Twelve separately wound teeth form the stator of a small servo motor. This is one sheet of such a tooth. All radii are from the motor's axis, with X along the tooth.

- Twelve stacks, each 24.5 mm long, close into a ring with a 29 mm bore and 54.09 mm outside. The ring is laser-welded at its joints, then shrunk into the smooth 54 mm bore of an aluminium frame.
- The rotor has eight poles and turns at up to 5000 r/min (333 Hz). A tooth carries up to 0.14 mWb, the ring behind it 0.083 mWb.
- The coil fills radii 15.7 to 23.4 and must not slip inward.
- Insulating caps have pegs of 1.92 x 0.92 mm, long side across the tooth, at radius 25.7.
- Sheets must leave the tool as a firm stack, without glue. Each stack is 69 of these sheets and a last one, a part of its own, with 1.18 mm holes in place of dimples; it parts the stack from the next and leaves its end flat.
- 82.8 million a year.

At 333 Hz thin silicon steel keeps eddy losses down, so I take 0.35 mm M270-35A. Tens of millions a year mean a progressive die that also stacks.

The tooth is 4.2 mm wide: 0.14 mWb through 4.2 x 24.5 mm is 1.4 T, below saturation. The ring is 2.26 mm deep at the joint and carries about 1.5 T. A 6.4 mm shoe holds the coil and leaves a slot mouth of 1.1 mm.

Two half-sheared dimples, 1.2 mm across and 0.2 high, press into the next sheet by 0.02 mm. They sit on the tooth's centreline at radii 18 and 23.5. One joint face has a dovetail and the other its groove with 0.02 mm of play, so the teeth slide together lengthwise. Each outer corner gives half of a groove 0.25 mm deep, which keeps the weld below the surface that enters the bore. A 2 x 1 mm slot takes the pegs.

CAD program (CadQuery, mm):

```python
"""Stator lamination."""

from math import cos, radians, sin, sqrt
import cadquery as cq

TEETH = 12
TOOTH_PITCH = 360 / TEETH
STATOR_D = 54
STATOR_SHRINK = 0.09  # the frame goes on at 150 C, and still grips by 0.04 at 100 C
CORE_D = STATOR_D + STATOR_SHRINK
STATOR_BORE = 29
SHEET = 0.35
DIMPLE = (1.2, 0.2)  # half-sheared interlock of the sheets: diameter, height
DIMPLE_PRESS = 0.02
TOOTH_DIMPLES = [(18, 0), (23.5, 0)]
TOOTH_W = 4.2
SHOE_X = 15.4  # back of the pole shoe
SHOE_HALF = 3.2
YOKE_X = 23.7  # inner face of the yoke
DOVETAIL = (25.3, 26.2, 0.6, 0.2)  # its neck from and to along the joint, height, flare
WELD_GROOVE = 0.25  # sinks the laser seam of each joint below the outside
YOKE_SLOT = (25.7, 2, 1)  # takes the pegs of the insulators: place, length, width


def turned(point, angle):
    """A point of a sketch, turned about the origin."""
    c, s = cos(radians(angle)), sin(radians(angle))
    return (point[0] * c - point[1] * s, point[0] * s + point[1] * c, *point[2:])


def tooth_joint(side):
    """Corners along a segment's joint, from the slot outward: a dovetail on one side, its groove on the other, and half the groove for the weld."""
    start, end, height, flare = DOVETAIL
    play = 0.02 if side < 0 else 0
    inner = YOKE_X / cos(radians(TOOTH_PITCH / 2))
    corners = [(inner, 0), (start - play, 0), (start - flare - play, height + play, 0.2), (end + flare + play, height + play, 0.2), (end + play, 0),
               (CORE_D / 2 - WELD_GROOVE, 0), (sqrt((CORE_D / 2) ** 2 - WELD_GROOVE ** 2), -side * WELD_GROOVE)]
    return [turned(corner, side * TOOTH_PITCH / 2) for corner in corners]


def tooth_side(side):
    """Corners from the tip of the shoe, up the tooth, to the outside of the yoke."""
    tip = sqrt((STATOR_BORE / 2) ** 2 - SHOE_HALF ** 2)
    return [(tip, side * SHOE_HALF), (SHOE_X, side * SHOE_HALF, 0.2), (SHOE_X, side * TOOTH_W / 2), (YOKE_X, side * TOOTH_W / 2), *tooth_joint(side)]


def tooth_blank():
    """The flat sheet; corners (x, y, radius) are rounded."""
    corners = [*tooth_side(-1), *tooth_side(1)[::-1]]
    points = [corner[:2] for corner in corners]
    half = len(points) // 2
    blank = (
        cq.Workplane("XY")
        .polyline(points[:half])
        .threePointArc((CORE_D / 2, 0), points[half])
        .polyline(points[half + 1:], includeCurrent=True)
        .threePointArc((STATOR_BORE / 2, 0), points[0])
        .close()
        .extrude(SHEET)
    )
    for x, y, radius in (corner for corner in corners if len(corner) == 3):
        blank = blank.edges(cq.selectors.NearestToPointSelector((x, y, SHEET / 2))).fillet(radius)
    slot = cq.Workplane("XY").center(YOKE_SLOT[0], 0).slot2D(*YOKE_SLOT[1:], 90).extrude(SHEET)
    return blank.cut(slot)


d, height = DIMPLE
bumps = cq.Workplane("XY", origin=(0, 0, SHEET)).pushPoints(TOOTH_DIMPLES).circle(d / 2).extrude(height)
hollows = cq.Workplane("XY").pushPoints(TOOTH_DIMPLES).circle((d - DIMPLE_PRESS) / 2).extrude(height)

result = tooth_blank().union(bumps).cut(hollows)
```
